A toy drone's forward camera needs a holder that the user tilts by a fingertip, 100,000 times a year off the line. Take the tilt axis as x and the view as +z: the camera module is 7 x 7 x 4 mm with a barrel 5.6 mm across and 1.2 mm long in front, sees 110°, and goes in from behind, where a half-round cover of 4.8 mm radius closes the holder at z = 0. The holder turns in a slot 10 mm wide, in 3.2 mm bearings from x = ±5 to ±6.1, with a rubber friction ring of 3 mm bore at x = ±6.75 beyond each and room out to ±7.9, and flat stops meet it when level and at 60° down.

Parting the mould through the tilt axis gives full round trunnions without slides, and that settles the shape: an open box with its rim at z = 0. The trunnions are 3 mm across and reach x = ±7.6, through the bearings and the rings. Their ends are chamfered to lead the rings on.

The box is 9.6 mm square, which leaves 0.2 mm on each side in the slot. Its flat faces meet the stops. Walls of 1.15 mm leave 7.1 to 7.3 mm inside for the 7 mm module.

The front is at z = 5.8. The module's shoulder rests against the front wall and its barrel fills a 5.7 mm window. The lens therefore ends flush with the face within 0.1 mm, and the holder cannot cut into the wide view. ABS is enough for a load of one fingertip.

CAD program (FreeCAD, mm):

```python
"""Camera housing. About its tilt axis (x), looking along +z."""

import math
import FreeCAD as App
import Part
from FreeCAD import Vector

DRAFT = 1
HOUSING, HOUSING_FRONT, HOUSING_WALL = 9.6, 5.8, 1.15
TRUNNION_D, TRUNNION_END = 3, 7.6
BARREL_D = 5.6


def tan(angle):
    return math.tan(math.radians(angle))


def square(half, z):
    corners = [(-half, -half), (half, -half), (half, half), (-half, half), (-half, -half)]
    return Part.makePolygon([Vector(x, y, z) for x, y in corners])


def pad(half, z0, z1, angle=DRAFT):
    """Raises a square from z0 to z1, narrowing by the draft."""
    return Part.makeLoft([square(half, z0), square(half - abs(z1 - z0) * tan(angle), z1)], True, True)


h = HOUSING / 2
housing = pad(h, 0, HOUSING_FRONT, 0.6)
housing = housing.makeFillet(0.5, [e for e in housing.Edges if e.CenterOfMass.z > HOUSING_FRONT - 0.01])

trunnion = Part.makeCylinder(TRUNNION_D / 2, 2 * TRUNNION_END, Vector(-TRUNNION_END, 0, 0), Vector(1, 0, 0))
trunnion = trunnion.makeChamfer(0.3, [e for e in trunnion.Edges if isinstance(e.Curve, Part.Circle)])
housing = housing.fuse(trunnion).removeSplitter()

inner = h - HOUSING_WALL
housing = housing.cut(pad(inner, 0, HOUSING_FRONT - HOUSING_WALL))
housing = housing.cut(Part.makeBox(2 * inner, 2 * inner, TRUNNION_D, Vector(-inner, -inner, -TRUNNION_D)))
housing = housing.cut(Part.makeCylinder((BARREL_D + 0.1) / 2, HOUSING_FRONT - 1, Vector(0, 0, 1)))
mouth = (BARREL_D + 1.1) / 2
housing = housing.cut(Part.makeCone(mouth - 0.3 * tan(60), mouth, 0.3, Vector(0, 0, HOUSING_FRONT - 0.3)))

result = housing
Part.show(result)
```
